We need 200,000 blower wheels a year that move 8.3 l/s against 300 Pa at 6,200 rpm, clockwise seen from the motor side (+z). Air enters from −z. Datum, in mm: the axis and the closed outer face of the steel rotor cup that drives the wheel. The cup is 41 across and 18 high, 1.2 thick, bent to a 2.5 inside radius, with four 3 mm holes at radius 14.5 and four 5 mm vents between them at radius 11.5. Inside it, a magnet of 38.55 × 34 stands from z 4 to 18 and needs a seat; the fixed stator starts at z 2.9. A bush head of 8 mm sits under the cup. A fixed board, 42 across, lies at z 20.1 to 21.3. The inlet's lip, 59 in bore, ends at z −2.3; the scroll wall is at radius 38.4 and the lowest roof at z 23.6. Balance the 73 g rotor to G6.3 in two planes. UL 94 V-0.

A short wheel that must build pressure at this speed wants forward-curved blades. There are 33, with tips at 33.4 mm radius and 21.7 m/s.

I mould it in PBT-GF30 V0 over the cup. Plastic flows through the four holes and forms heads behind them, so the drive does not rest on friction. The same flow feeds a ledge inside the cup, on which the magnet stands at z 4.

The back plate ends at 33.2 mm radius, and the rim ring at the inlet side starts at 33.6 mm. Neither covers the other, so a two-part mould opens straight. Blades taper from 1.3 mm at the plate to 0.9 mm.

The hub's mouth widens from 22.2 to 22.6 mm in radius and clears the board by 1.4 mm. The wheel runs from z −1.2 to 22.5, 1.1 mm off inlet and roof.

For balance, 24 pockets lie in the rim ring and 16 round the hub's mouth, one ring for each plane.

The part in CadQuery (millimetres):

```python
"""Impeller. The cup's closed outer face, the brief's z 0, is at z = 5.5 here; +z is the motor side in both."""

import cadquery as cq

DRAFT, RIB_DRAFT = 1, 0.5
CUP_R, CUP_T, CUP_Z, CUP_BEND = 20.5, 1.2, (5.5, 23.5), 2.5
CUP_FLOOR = CUP_Z[0] + CUP_T
KEYS, KEY_D, KEY_R, KEY_HEAD_D, KEY_HEAD_H = 4, 3, 14.5, 4.5, 0.8  # the hub flows through holes in the cup and forms a head behind each
VENT_D, VENT_R = 5, 11.5  # holes that let air through the motor
MAGNET_R = 17
MAGNET_Z = 9.5
WHEEL_Z, WHEEL_R, PLATE_T, HUB_T, HUB_EYE, RING_H, RING_W = (4.3, 28), 33.2, 1.5, 1.2, 7, 3, 3
HUB_R, HUB_MOUTH, HUB_CONE = CUP_R + HUB_T, (22.2, 22.6), (21.5, 27)  # the mouth clears the board; the cone runs from this height to this radius
BLADES, BLADE_T, BLADE_ARC = 33, 1.3, [(29, 0), (31.9, -0.7), (34.4, -3.2)]
RING_R = WHEEL_R + 0.4  # the rim ring clears the back plate, for a two-part mould
POCKET_L, POCKET_W, POCKET_DEEP = 7, 1.2, 2  # for balancing in two planes to G6.3; one that is full of putty corrects about 1 g mm
POCKET_RINGS = [(RING_R + RING_W / 2, WHEEL_Z[0], 24), (24.2, WHEEL_Z[1] - POCKET_DEEP, 16)]  # radius, height and number


def wheel_envelope():
    """The cone of the blade tips, widened at the bottom for the rim ring."""
    bottom, top = WHEEL_Z
    return (
        cq.Workplane("XZ")
        .polyline([(0, bottom), (RING_R + RING_W, bottom), (RING_R + RING_W, bottom + RING_H), (RING_R, bottom + RING_H), (WHEEL_R, top), (0, top)])
        .close()
        .revolve(360, (0, 0, 0), (0, 1, 0))
    )


def make_putty():
    """What fills one balance pocket."""
    return cq.Workplane("XY").slot2D(POCKET_L, POCKET_W, 90).extrude(POCKET_DEEP)


def corner(x, y):
    return cq.selectors.NearestToPointSelector((x, y, 0))


bottom, top = WHEEL_Z
plate, bore = top - PLATE_T, CUP_R - CUP_T

hub = (
    cq.Sketch()
    .polygon([
        (HUB_EYE, bottom), (HUB_R - 0.1, bottom), (HUB_R + 0.2, HUB_CONE[0]), (HUB_CONE[1], plate), (RING_R, plate), (RING_R, top), (HUB_MOUTH[1], top),
        (HUB_MOUTH[0], CUP_Z[1]), (CUP_R, CUP_Z[1]), (CUP_R, CUP_Z[0]), (HUB_EYE, CUP_Z[0]), (HUB_EYE, bottom),
    ])
    .vertices(corner(CUP_R, CUP_Z[0])).fillet(CUP_BEND + CUP_T).reset()
    .vertices(corner(HUB_R - 0.1, bottom)).fillet(CUP_BEND + CUP_T + HUB_T).reset()
)
# the magnet's ledge, fed through the keys
ledge = (
    cq.Sketch()
    .polygon([(MAGNET_R - 1.2, CUP_FLOOR), (bore, CUP_FLOOR), (bore, MAGNET_Z), (MAGNET_R, MAGNET_Z), (MAGNET_R - 1.2, CUP_FLOOR)])
    .vertices(corner(bore, CUP_FLOOR)).fillet(CUP_BEND).reset()
)
ring = cq.Workplane("XY", origin=(0, 0, bottom)).circle(RING_R + RING_W).circle(RING_R).extrude(RING_H)

blade = (
    cq.Workplane("XY", origin=(0, 0, plate))
    .moveTo(*BLADE_ARC[0])
    .threePointArc(*BLADE_ARC[1:])
    .offset2D(BLADE_T / 2)
    .extrude(bottom - plate, taper=RIB_DRAFT)
    .val()
)
blades = cq.Workplane("XY").polarArray(0, 0, 360, BLADES).eachpoint(lambda loc: blade.moved(loc), True)

keys = cq.Workplane("XY", origin=(0, 0, CUP_Z[0])).polarArray(KEY_R, 0, 360, KEYS).circle(KEY_D / 2).extrude(CUP_T)
key_heads = (
    cq.Workplane("XY", origin=(0, 0, CUP_FLOOR))
    .polarArray(KEY_R, 0, 360, KEYS)
    .circle(KEY_HEAD_D / 2)
    .extrude(KEY_HEAD_H, taper=10)
)
vents = (
    cq.Workplane("XY", origin=(0, 0, bottom))
    .polarArray(VENT_R, 180 / KEYS, 360, KEYS)
    .circle(VENT_D / 2 + 0.3)
    .extrude(CUP_Z[0] - bottom, taper=DRAFT)
)

impeller = (
    cq.Workplane("XZ")
    .placeSketch(hub, ledge)
    .revolve(360, (0, 0, 0), (0, 1, 0))
    .union(ring)
    .union(blades)
    .intersect(wheel_envelope())
    .union(keys)
    .union(key_heads)
    .cut(vents)
)

putty = make_putty().val()
for r, z, count in POCKET_RINGS:
    pockets = cq.Workplane("XY", origin=(0, 0, z)).polarArray(r, 0, 360, count).eachpoint(lambda loc: putty.moved(loc), True)
    impeller = impeller.cut(pockets)

result = impeller
```
